- Parts a drive's air inlet from its duct (490 Pa) and carries the fan. Both drop out below after four screws.
- Datum: fan axis; y rearward from the rear face of the deck above.
- Deck: ends at z 98. Pins at x ±180, z 113: necks 10 across, with a 2.7 gap for a sheet's edge.
- Entry below: x ±210, rear face y 121. Ledges: underside z -115, M5 threads at x ±197, y 48 and 98. Behind them, strips with the same underside: x ±158 to ±206, y 105.5 to 120.5.
- The plate passes wall bolts' heads, 23 across, at x ±175 behind y 112.
- Inlet ring behind: mouth 178, M4 on circle 198, at 45°.
- Impeller: 250 across.
- 4.8 mm rivets: fan bracket (3.3 kg fan) x ±174, z ±28; inlet grille x ±56, ±168, z -102; air tray x ±143, y 33 and 93.
- Tray's front: half width 70 at z -152, 124 at z -115.
- Motor lead: 20 mm grommet, x 132, z -74.
- 2,000 a year.

An electrician has to lower the fan with four screws, so this plate is both the wall and the carrier. It is 2 mm galvanised steel, laser-cut and bent once.

The wall overlaps the deck by 20 mm. Its upper edge has two notches 12 mm wide that slide up round the pins' necks, so the top needs no screw. At 419 mm wide it has 0.5 mm of play at each side on its way in.

At the foot two wings are bent back under the ledges and take the M5 screws from below. Between them there is no floor: the impeller reaches 125 mm below its axis, and a floor at 115 mm would be in its way. There the wall runs on downward as a flat apron, which shuts the front of the air tray.

The wings' rear corners are cut away from x 162 outward, so that they pass the wall bolts' heads. The strip behind each ledge covers the gap that this leaves, up to x 206, and laps the wing by 4 mm. The opening of 178 mm is as wide as the inlet ring's mouth, so no edge stands in the air.

The part in build123d (millimetres):

```python
"""Fan plate. Here the fan's axis is at x = 0, z = 162, and the deck's rear face at y = -128."""

import math
from build123d import *

def both(*points):
    """Each point and its mirror image in the first coordinate."""
    return [(side * u, v) for u, v in points for side in (-1, 1)]


def grid(us, vs):
    return [(u, v) for v in vs for u in us]


def row(count, pitch, middle=0):
    return [middle + (k - (count - 1) / 2) * pitch for k in range(count)]


def square(circle, u=0, v=0):
    """Four places on the diagonals of a pitch circle."""
    pitch = circle * math.cos(math.radians(45))
    return grid(row(2, pitch, u), row(2, pitch, v))


SHEET = 2
THICK = 3
CLEAR = {3: 3.4, 4: 4.5, 5: 5.5, 6: 6.6, 8: 9, 10: 11, 12: 13.5}
RIVET_HOLE = 4.9
CLINCH = {3: (4.2, 0.9, 6.3, 1.5), 4: (5.4, 0.9, 7.9, 2), 5: (6.4, 0.9, 8.7, 2), 6: (8.7, 0.9, 11, 4), 8: (10.5, 1.4, 12.7, 5.5), 10: (14, 2.2, 17.5, 7), 12: (17, 3.05, 20.5, 8.5)}  # shank and its length, body and its height
CLINCH_HOLE = {d: sizes[0] for d, sizes in CLINCH.items()}
GROMMET_HOLE = 20
WALL_X = 175
DECK_Y = -130
DECK_BOTTOM = 260
FAN_Z = 162
FAN_WALL_Y, FAN_FLOOR_Z, FAN_HALF, FAN_OPENING = DECK_Y + 2.5, 45, 209.5, 178
RING_CIRCLE = 198
FAN_BRACKET_X = 152
FOOT_RIVET = 22
FOOT_RIVET_PITCH = 56
FAN_BRACKET_RIVETS = both(*grid([FAN_BRACKET_X + FOOT_RIVET], row(2, FOOT_RIVET_PITCH, FAN_Z)))
FAN_PLATE_TOP, FAN_GUIDES = DECK_BOTTOM + 20, both((180, DECK_BOTTOM + 15))
FAN_GUIDE_NECK = (10, 2.7)
WING_X, WING_REAR = 132, -7.5  # the fan plate's two wings carry the tray, and lie under the feet's ledges
TRAY_Z = 10
TRAY_FLOOR_X = 70
TRAY_RIVETS = both((143, -35), (143, -95))
LEDGE_Y = (-15, -95)
WING_NOTCH_X = WALL_X - 13
WING_NOTCH_Y = -18.5
FAN_UNIT_SCREWS = both((197, -30), (197, -80))
INLET_RIVETS = grid(row(4, 112), [60])
FAN_GROMMET = [(132, 88)]


def plane(axis, at):
    """The plane square to an axis. Sketches on it read (y, z), (x, z) or (x, y)."""
    return {"X": Plane.YZ.offset(at), "Y": Plane.XZ.offset(-at), "Z": Plane.XY.offset(at)}[axis]


def pad(axis, start, end, sketch, mode=Mode.ADD, taper=0):
    """Extrudes a sketch from one coordinate to another."""
    way = Vector(*(axis == name for name in "XYZ")) * math.copysign(1, end - start)
    extrude(plane(axis, start) * sketch, amount=abs(end - start), dir=way, taper=taper, mode=mode)


def cut(axis, start, end, sketch, taper=0):
    pad(axis, start, end, sketch, Mode.SUBTRACT, taper)


def drill(axis, start, end, d, points):
    cut(axis, start, end, discs(d, points))


def discs(d, points=((0, 0),)):
    with BuildSketch() as sketch:
        with Locations(*points):
            Circle(d / 2)
    return sketch.sketch


def rects(w, h, points=((0, 0),), r=0):
    with BuildSketch() as sketch:
        with Locations(*points):
            RectangleRounded(w, h, r) if r else Rectangle(w, h)
    return sketch.sketch


def rect(u0, u1, v0, v1, r=0, grow=0):
    return rects(abs(u1 - u0) + 2 * grow, abs(v1 - v0) + 2 * grow, [((u0 + u1) / 2, (v0 + v1) / 2)], r + grow)


def outline(*points, r=0):
    turning = sum(a[0] * b[1] - a[1] * b[0] for a, b in zip(points, points[1:] + points[:1]))
    with BuildSketch() as sketch:
        Polygon(*(points if turning > 0 else points[::-1]), align=None)
        if r:
            fillet(sketch.vertices(), r)
    return sketch.sketch


def band(points, left, right, radius):
    """A band of even width beside a path, bent at each corner with that inner radius."""
    path = [Vector(*point) for point in points]
    ways = [(b - a).normalized() for a, b in zip(path, path[1:])]
    across = [Vector(-way.Y, way.X) for way in ways]
    with BuildSketch() as sketch:
        with BuildLine():
            for side in (left, -right):
                last = path[0] + across[0] * side
                for k, corner in enumerate(path[1:-1]):
                    angle = math.atan2(ways[k].cross(ways[k + 1]).Z, ways[k].dot(ways[k + 1]))
                    setback = (radius + (left if angle > 0 else right)) * math.tan(abs(angle) / 2)
                    start = corner - ways[k] * setback + across[k] * side
                    Line(last, start)
                    last = corner + ways[k + 1] * setback + across[k + 1] * side
                    TangentArc(start, last, tangent=ways[k])
                Line(last, path[-1] + across[-1] * side)
            for end in (0, -1):
                Line(path[end] + across[end] * left, path[end] - across[end] * right)
        make_face()
    return sketch.sketch


def fold(t, *points):
    """The section of a bent sheet, which lies to the left of the path."""
    return band(points, t, 0, t)


rear, top, root = FAN_WALL_Y + SHEET, FAN_FLOOR_Z + SHEET, FAN_FLOOR_Z + 3 * SHEET
apron = [(WING_X - SHEET, FAN_Z), (WING_X - SHEET, top), (TRAY_FLOOR_X + SHEET, TRAY_Z - SHEET)]  # shuts the tray's front
with BuildPart() as part:
    pad("X", -FAN_HALF, FAN_HALF, fold(SHEET, (FAN_WALL_Y, FAN_PLATE_TOP), (FAN_WALL_Y, FAN_FLOOR_Z), (WING_REAR, FAN_FLOOR_Z)))
    cut("Y", FAN_WALL_Y, WING_REAR, rect(-WING_X, WING_X, FAN_FLOOR_Z, root))
    pad("Y", FAN_WALL_Y, rear, outline(*apron, *[(-x, z) for x, z in apron[::-1]]))
    drill("Y", FAN_WALL_Y, rear, FAN_OPENING, [(0, FAN_Z)])
    drill("Y", FAN_WALL_Y, rear, CLINCH_HOLE[4], square(RING_CIRCLE, 0, FAN_Z))
    cut("Y", FAN_WALL_Y, rear, rects(FAN_GUIDE_NECK[0] + 2, 24, [(x, FAN_PLATE_TOP) for x, _ in FAN_GUIDES], 5))
    drill("Y", FAN_WALL_Y, rear, RIVET_HOLE, FAN_BRACKET_RIVETS + INLET_RIVETS)
    drill("Y", FAN_WALL_Y, rear, GROMMET_HOLE, FAN_GROMMET)
    cut("Z", FAN_FLOOR_Z, top, rects(2 * THICK, 10 - 2 * LEDGE_Y[1], both((FAN_HALF, 0)), 1))  # clears the ledges' bends
    cut("Z", FAN_FLOOR_Z, top, rects(2 * (FAN_HALF - WING_NOTCH_X), -2 * WING_NOTCH_Y, both((FAN_HALF, 0)), 3))
    drill("Z", FAN_FLOOR_Z, top, CLEAR[5], FAN_UNIT_SCREWS)
    drill("Z", FAN_FLOOR_Z, top, RIVET_HOLE, TRAY_RIVETS)

result = part.part
```
